A heavy cradle swings slowly, 40° each way, on a steel kingpin. This is the plain bearing at the pin's rear end.

Interfaces, measured along the pin from the boss's front face:
- Pin: 54.94 mm, of quenched and tempered steel.
- Boss: steel, bored 63 mm right through, 58 mm long, with a grease nipple at 22 mm.
- In front of the boss a hub faces it, 5.6 mm away. A pack of shim rings, 55 x 68 mm and about 2 mm thick, shares that gap.

Loads: 7.5 kN across the pin with the pane upright; up to 2.6 kN along it, pressing the hub toward the boss. Speed about 5°/s. Rain and grit, with grease now and then. The running clearance should be about 0.06 mm once fitted. 40 a year.

Slow swinging under load with occasional grease suits phosphor bronze. The bush takes both loads, so it has a flange.

Across the pin, 7.5 kN on 55 x 50 mm is 2.7 N/mm², very low, which suits grit and scarce grease. Along it, the shims press on a ring from about 56 to 68 mm, and 2.6 kN there makes 2.2 N/mm². The flange is 3.5 mm thick and 80 mm across, which leaves the shims their 2 mm.

The shank is turned to 63.08 mm and pressed in. That closes the bore by most of the 0.08 mm, so I turn it to 55.07 mm, and it ends near 55.00, with the clearance asked for. A 5 mm hole, 22 mm behind the flange's back, meets the grease nipple. Cored bar saves boring out most of the bronze.

The model, in build123d:

```python
"""Rear bush."""

from build123d import *

KING_REAR = 55
REAR_BUSH = (63, 50, 80)
FLANGE_T = 3.5
PRESS = {36: 0.065, 48: 0.07, 63: 0.08}
CLOSE_IN = 0.85  # share of the interference by which a bush's bore shrinks as it is pressed in
REAR_GREASE = 22
UP = (Align.CENTER, Align.CENTER, Align.MIN)
CUT = Mode.SUBTRACT


def rod(d, start, end, mode=Mode.ADD):
    """A round bar, or with CUT a hole, between two points."""
    start, end = Vector(start), Vector(end)
    with Locations(Plane(start, z_dir=end - start)):
        Cylinder(d / 2, (end - start).length, align=UP, mode=mode)


def spin(profile, plane=Plane.XY, mode=Mode.ADD):
    """Revolves (radius, height) corners about the plane's normal."""
    half = Face(Wire.make_polygon([plane.from_local_coords((r, 0, z)) for r, z in profile]))
    revolve(half, Axis(plane.origin, plane.z_dir), mode=mode)


def bush_profile(bore, outside, length, collar):
    """A flanged bush: the flange's back lies on z = 0, the shank points to +z and is pressed in, which closes the bore to size."""
    b, r = round(bore + CLOSE_IN * PRESS[outside], 2) / 2, (outside + PRESS[outside]) / 2
    return [(b + 0.5, -FLANGE_T), (collar / 2, -FLANGE_T), (collar / 2, 0), (r, 0), (r, length - 1.5), (r - 0.5, length), (b + 0.5, length), (b, length - 0.5), (b, 0.5 - FLANGE_T)]


REAR_BUSH_PROFILE = bush_profile(KING_REAR, *REAR_BUSH)

with BuildPart() as bush:
    spin(REAR_BUSH_PROFILE)
    rod(5, (0, 0, REAR_GREASE), (REAR_BUSH[0], 0, REAR_GREASE), CUT)  # goes under the boss's nipple

result = bush.part
```
